Design a propeller for a toy quadcopter of about 88 g with four rotors. This one turns anticlockwise seen from above and hangs below its motor, blowing downward.

The motor's shaft is 1.0 mm and plain. It stands 4.5 out of the can's end face, where a bush 3 across projects 0.5. The motor gives 1.0 mN m at 26,000 rpm in a hover, and up to 1.4 mN m at about 30,500 rpm. Thrust is up to 0.33 N.

The arm above is 57 square, and the blades should not show beyond it. When the aircraft is folded, its body comes within 6.4 of the can's end face, on the shaft's line.

It will hit walls, furniture and fingers. Owners replace propellers by hand, without tools. Two go on each aircraft, so 200,000 a year before spares.

The 57 square arm sets the diameter; I take 54, with two blades so that it can be turned to lie beside the waist when the arm is folded. It is moulded in PA6, which bends in a strike where a brittle plastic would snap.

The blade angle falls from 26° near the hub to 11° at the tip, because the tip moves faster through the same air. The chord is widest, 6.6, between 12 and 16 from the axis. Thickness goes from 1.0 at the root to 0.6 at the tip, with 0.4 edges that fill in the mould and are less sharp to touch.

The hub is 4.2 across and 4.5 long. With 0.3 left to the motor's bush, it ends 5.3 from the can, about 1.1 short of the folded body.

A blind 0.97 bore grips about 3.3 of the shaft's length. It must pass 1.4 mN m, which is 2.8 N at the shaft's surface. Thrust pushes the hub toward the motor, so no screw is needed and it pulls off by hand.

Without a mark, an owner could take the clockwise propeller of the other two motors for this one. Here it would blow upward and tip the aircraft over at take-off. So an A for anticlockwise, 2 high, is sunk 0.2 into the hub's lower face, which leaves 0.6 under the bore. The four arms are moulded alike, so I ask the arm's designer for the same letter, 4 high, printed on the label on the top face of the two that take this propeller.

CAD program (build123d, mm):

```python
"""Propeller CCW. The origin is on the shaft's axis, 2.8 below the can's end face; z points up, toward the motor."""

import math
from build123d import *

MOTOR_SEAT = 3.2  # upper end of the motor's can, below the arm's top face
MOTOR_L = 16
SHAFT_OUT = 4.5
ROTOR_DROP = 22  # the origin, at the blades, below the arm's top face
HUB_D, HUB_TOP, HUB_END = 4.2, 2, -2.5
HUB_BORE = 0.97
LETTER_DEEP = 0.2
BLADE = [(1.2, 2.8, 26, 1.0), (4, 4.2, 25, 0.95), (8, 5.8, 21, 0.9), (12, 6.6, 18, 0.9), (16, 6.6, 15.5, 0.85),
         (20, 5.9, 13.5, 0.8), (23.5, 4.6, 12, 0.75), (25.8, 3, 11, 0.7), (27, 1.2, 11, 0.6)]  # radius, chord, angle, thickness
BLADE_EDGE, BLADE_SAG = 0.4, 0.4


def pegs(places, d, zs, draft=0):
    """Round bosses or core pins, d across at the first height and narrowing to the second."""
    high = abs(zs[1] - zs[0])
    radii = [d / 2, d / 2 - high * math.tan(math.radians(draft))][::1 if zs[1] > zs[0] else -1]
    with BuildPart() as solid:
        with Locations(*[(x, y, sum(zs) / 2) for x, y in places]):
            if draft:
                Cone(*radii, high)
            else:
                Cylinder(d / 2, high)
    return solid.part


hand = 1

with BuildPart() as blade:
    for radius, chord, angle, thick in BLADE:
        y, z = hand * chord / 2 * math.cos(math.radians(angle)), chord / 2 * math.sin(math.radians(angle))
        lead, trail = Vector(y, z - BLADE_SAG), Vector(-y, -z - BLADE_SAG)
        edge = Vector(0, BLADE_EDGE)
        with BuildSketch(Plane.YZ.offset(radius)):
            with BuildLine():
                Polyline(trail + edge, trail, lead, lead + edge)
                ThreePointArc(lead + edge, (0, thick - BLADE_SAG), trail + edge)
            make_face()
    loft()
with BuildPart() as rotor:
    add(pegs([(0, 0)], HUB_D, (HUB_END, HUB_TOP)))
    fillet(rotor.edges().sort_by(Axis.Z)[0], 0.7)
    with PolarLocations(0, 2):
        add(blade.part)
    add(pegs([(0, 0)], HUB_BORE, (HUB_TOP, ROTOR_DROP - MOTOR_SEAT - MOTOR_L - SHAFT_OUT)), mode=Mode.SUBTRACT)
    add(pegs([(0, 0)], HUB_BORE + 0.6, (HUB_TOP, HUB_TOP - 0.4), 45), mode=Mode.SUBTRACT)
    with BuildSketch(Plane.XY.offset(HUB_END)):  # A for anticlockwise, which reads the same from below
        Polygon((-0.9, -1), (-0.6, -1), (0, 0.6), (0.6, -1), (0.9, -1), (0.15, 1), (-0.15, 1), align=None)
        with Locations((0, -0.35)):
            Rectangle(1, 0.3)
    extrude(amount=LETTER_DEEP, mode=Mode.SUBTRACT)

result = rotor.part
```
